- Base of a 1,040 N (laden), 1.1 m tall luggage robot; keep weight low. Wet floors. 20 a year.
- Datum (mm): floor under the axle's middle, x right, y ahead; top face z=52.
- Posts, M6: (±228,-258), (±215,119). Sliding wheels' 12 mm guide rods, M6, parallel in pairs: (±165.3,±70).
- Wheels 200 across at x=192–242, axle z=100; drive blocks 100 long at x=152–192; all drop 15.
- Casters at (±156,-210), (±168,295) sweep radius 62.
- M5: caster bridges x=±146/±190, y=203/387; battery (±60,-225), (±60,-95); bulkhead (0,149), (±170,149).
- M4: (0,-4), (0,44), (±42,378), (±78,378), (±38,300); door, into the rear edge, x=±72. The door also stands on the top face by two tabs, x=±104–124, from the rear edge to y=-271.7.
- Through: hoses 14 at (±200,-124), sensors 12 at (±212,370), charging poles (±8,300). Two more drop sensors, higher up, look down to the floor at (±204,-261).
- Room: x=±249, rear corners of radius 26 about (±223,-260), rear door y=-282.7; the bumper, hit with 300 N, comes back to its buffers, with its wall at y=426 in the middle, 412 at x=±178, and a corner radius 77 about (±174,335).

Steel, 6.35 thick, puts the weight where a tall robot needs it and leaves 1.2 mm of metal on each side of the door's M4 threads in the edge, or 0.9 at their mouths, where the edge is broken. Laser cutting gives the outline and the clearance holes in one go.

Cut holes are too loose to keep the rods parallel: a 6.6 hole lets an M6 screw wander. So each rod stands in a bored seat, 12.02 wide and 3 deep, and the screw only clamps.

With a wheel 15 down, its half chord at the top face is √(100² − 33²) = 94, so the side bays reach 102. The casters get 144 holes, 10 clear of the sweep. The rear holes would leave a sliver of 0.7 at the rear edge and the front ones break through the side, so all four are opened outward.

The nose narrows to ±228 with 50 corners, which stay about 2 inside the bumper's corner when it reaches its buffers; a harder blow squeezes these and ends on the plate. Edges left sharp by the laser would cut hands and shed their coat, so the whole outline, bays included, is broken by 0.3 on both faces before coating. The plate is powder coated, with seats and threads masked.

The model, in build123d:

```python
"""Bottom plate. It is of steel: it seats the rods, takes the bumper's blows and keeps the weight low. Here z=0 is its underside, 45.65 above the floor."""

import math
from build123d import *

SIDES = (-1, 1)


def around(at, dx, dy):
    """The corners of a hole pattern; two only if dx or dy is 0."""
    return sorted({(at[0] + sx * dx, at[1] + sy * dy) for sx in SIDES for sy in SIDES})


def pairs(*points):
    """Each point (x, y) on the left, then each on the right."""
    return [(side * x, y) for side in SIDES for x, y in points]


PLATE_T = 6.35
EDGE_BREAK = 0.3  # all round the outline, on both faces, before coating
SHEET_T = 2.28
CLEAR = {3: 3.4, 4: 4.5, 5: 5.5, 6: 6.6}  # clearance holes
REAR_Y = -290
DOOR_T = 5
EDGE_SENSOR_D = 12
DRAINS = pairs((200, -124))
HOSE_HOLE = 16
PLATE_HALF = 248
PLATE_REAR_Y = REAR_Y + DOOR_T + SHEET_T
NOSE_HALF = 228
NOSE_STEP_Y = 158
NOSE_Y = 410
LOWER_POSTS = pairs((228, -258), (215, 119))
BULKHEAD_SCREWS = [(x, 149) for x in (-170, 0, 170)]
DOOR_SCREW_X = 72
EDGE_THREAD = 12
WHEEL_D = 200
HUB_Z = 14
CARRIER_X = 178
CARRIER_T = 25.4
CARRIER_SQUARE = 100
ROD_D = 12
ROD_Y = 70
SEAT_D = ROD_D + 0.02
SEAT_DEPTH = 3
ROD_X = CARRIER_X - CARRIER_T / 2
RODS = pairs((ROD_X, -ROD_Y), (ROD_X, ROD_Y))
REAR_CASTER, FRONT_CASTER = (156, -210), (168, 295)  # the rear ones swing just inside the door, well behind the load; the front ones stand as far out as the bumper allows
CASTERS = pairs(REAR_CASTER, FRONT_CASTER)
CASTER_HOLE = 144
REAR_MOUTH_X, FRONT_MOUTH = (128, 211), 120  # the casters' bays leave 10 round the treads, and are open to the plate's edge
BRIDGE_BOLTS = (22, 92)
BUMP_SWITCHES = pairs((60, 378))
BUMP_SWITCH_BOLT = 18
BAY_Y = -271
BAY_STUDS = pairs((60, 46), (60, 176))
CHARGER_AT, CHARGER_BOLTS, IMU_AT, IMU_BOLTS = (0, 300), (38, 0), (0, 20), (0, 24)
FLOOR_SENSORS = pairs((204, -261), (212, 370))


def rounded(before, corner, after, radius):
    """Start, middle and end of the arc that rounds a corner."""
    back, on = (before - corner).normalized(), (after - corner).normalized()
    half = math.radians(back.get_angle(on)) / 2
    return corner + back * radius / math.tan(half), corner + (back + on).normalized() * radius * (1 / math.sin(half) - 1), corner + on * radius / math.tan(half)


def outline(corners, inset=0.0):
    """A face from corners (u, v, radius), drawn in by inset all round."""
    if sum((b[0] - a[0]) * (b[1] + a[1]) for a, b in zip(corners, [*corners[1:], corners[0]])) > 0:
        corners = corners[::-1]
    spots = [Vector(u, v) for u, v, _ in corners]
    bends = [rounded(spots[k - 1], spot, spots[(k + 1) % len(spots)], corners[k][2]) if corners[k][2] else (spot,) for k, spot in enumerate(spots)]
    edges = []
    for bend, following in zip(bends, [*bends[1:], bends[0]]):
        edges += [Edge.make_three_point_arc(*bend)] if len(bend) > 1 else []
        edges.append(Edge.make_line(bend[-1], following[0]))
    with BuildSketch() as sketch:
        add(Face(Wire(edges)))
        if inset:
            offset(amount=-inset, kind=Kind.INTERSECTION)
    face = sketch.sketch.face()
    return face if face.normal_at().Z > 0 else -face


def both_sides(corners):
    """Corners of a right half, followed by those of the left."""
    return [*corners, *((-u, v, radius) for u, v, radius in reversed(corners))]


def discs(points, d):
    with BuildSketch() as sketch:
        with Locations(*points):
            Circle(d / 2)
    return sketch.sketch


BRIDGE_SCREWS = [spot for at in pairs(FRONT_CASTER) for spot in around(at, *BRIDGE_BOLTS)]
BASE_UNIT_SCREWS = [*around(IMU_AT, *IMU_BOLTS), *(spot for at in BUMP_SWITCHES for spot in around(at, BUMP_SWITCH_BOLT, 0))]
AFT = Rot(90, 0, 0)  # Z along -y
DOOR_THREADS = [Pos(x, y, PLATE_T / 2) * AFT for x, y in pairs((DOOR_SCREW_X, PLATE_REAR_Y))]
CHAMFER = 0.5

wheel, gearbox = (CARRIER_X + HUB_Z - 4, WHEEL_D / 2 + 2), (CARRIER_X - CARRIER_T - 6, CARRIER_SQUARE / 2 + 4)
bay = [(PLATE_HALF, wheel[1], 3), (wheel[0], wheel[1], 6), (wheel[0], gearbox[1], 3), (gearbox[0], gearbox[1], 6)]
edge = [(PLATE_HALF, PLATE_REAR_Y, 22), *((x, -y, r) for x, y, r in bay), *bay[::-1], (PLATE_HALF, NOSE_STEP_Y, 3), (NOSE_HALF, NOSE_STEP_Y, 4), (NOSE_HALF, NOSE_Y, 50)]
with BuildPart() as part:
    with BuildSketch():
        add(outline(both_sides(edge)))
        for points, d in (
            (CASTERS, CASTER_HOLE),
            ([CHARGER_AT], 30),
            (DRAINS, HOSE_HOLE),
            (FLOOR_SENSORS[1::2], EDGE_SENSOR_D + 0.4),
            ([*LOWER_POSTS, *RODS], CLEAR[6]),
            ([*BRIDGE_SCREWS, *((x, BAY_Y + y) for x, y in BAY_STUDS)], CLEAR[5]),
            (BULKHEAD_SCREWS, 5),
            ([*BASE_UNIT_SCREWS, *around(CHARGER_AT, *CHARGER_BOLTS)], 4),
        ):
            add(discs(points, d), mode=Mode.SUBTRACT)
        with Locations(*pairs((sum(REAR_MOUTH_X) / 2, REAR_CASTER[1] - CASTER_HOLE / 2))):
            Rectangle(REAR_MOUTH_X[1] - REAR_MOUTH_X[0], CASTER_HOLE, mode=Mode.SUBTRACT)
        with Locations(*pairs((FRONT_CASTER[0] + CASTER_HOLE / 2, FRONT_CASTER[1]))):
            Rectangle(CASTER_HOLE, FRONT_MOUTH, mode=Mode.SUBTRACT)
    extrude(amount=PLATE_T)
    chamfer([line for face in part.faces().filter_by(Axis.Z) for line in face.outer_wire().edges()], EDGE_BREAK)
    with Locations(*[(x, y, PLATE_T) for x, y in RODS]):
        CounterSinkHole(SEAT_D / 2, SEAT_D / 2 + CHAMFER, SEAT_DEPTH, counter_sink_angle=90)
    with Locations(*DOOR_THREADS):
        Hole(4 / 2, EDGE_THREAD)

result = part.part
```
